- Job: steadies the lead screw of a small linear drive against the side push of its gears.
- Shaft: stainless journal, 2.97 mm across.
- Housing: an aluminium web 1.5 mm thick, with a reamed hole of 4.5 mm. A thrust ball bearing 8 mm across lies against each face of the web, and its washers must stay free.
- Side load: up to 25 N, at low speed. Unloaded the shaft turns at up to 2,200 rpm.
- Lubrication: the grease from assembly has to last.
- Quantity: 1,250 a year.

A ball bearing doesn't fit into a 1.5 mm web, so this is a plain bush. Over 3 x 1.4 mm the 25 N give 6 MPa, which phosphor bronze bears easily on a greased steel journal.

There is no room for a flange, because both faces of the web belong to the thrust bearings. The bush is therefore a plain ring, held by its press fit alone: 4.52 mm outside, in a hole of 4.5. One end has a 0.2 mm chamfer to start it straight. It is 1.4 mm long and sits in the middle of the web, so it stays 0.05 mm below each face and can't lift a bearing off its seat.

The bore is turned to 3.00 mm. That is 0.03 mm over the journal, and pressing in takes up part of it.

The part in build123d (millimetres):

```python
"""Screw bush. Takes the gears' side load, between the thrust bearings."""

from build123d import *

PRESS = 0.02
BUSH_D = 4.5
JOURNAL = 3
WEB = 1.5


def spun(profile):
    """A solid of revolution about Z through (radius, z)."""
    return Solid.revolve(Face(Wire.make_polygon([(r, 0, z) for r, z in profile])), 360, Axis.Z)


SCREW_BUSH_L = WEB - 0.1
SCREW_BUSH_PROFILE = [((BUSH_D + PRESS) / 2 - 0.2, 0), ((BUSH_D + PRESS) / 2, 0.2), ((BUSH_D + PRESS) / 2, SCREW_BUSH_L)]

with BuildPart() as bush:
    add(spun([(JOURNAL / 2, 0), *SCREW_BUSH_PROFILE, (JOURNAL / 2, SCREW_BUSH_L)]))

result = bush.part
```
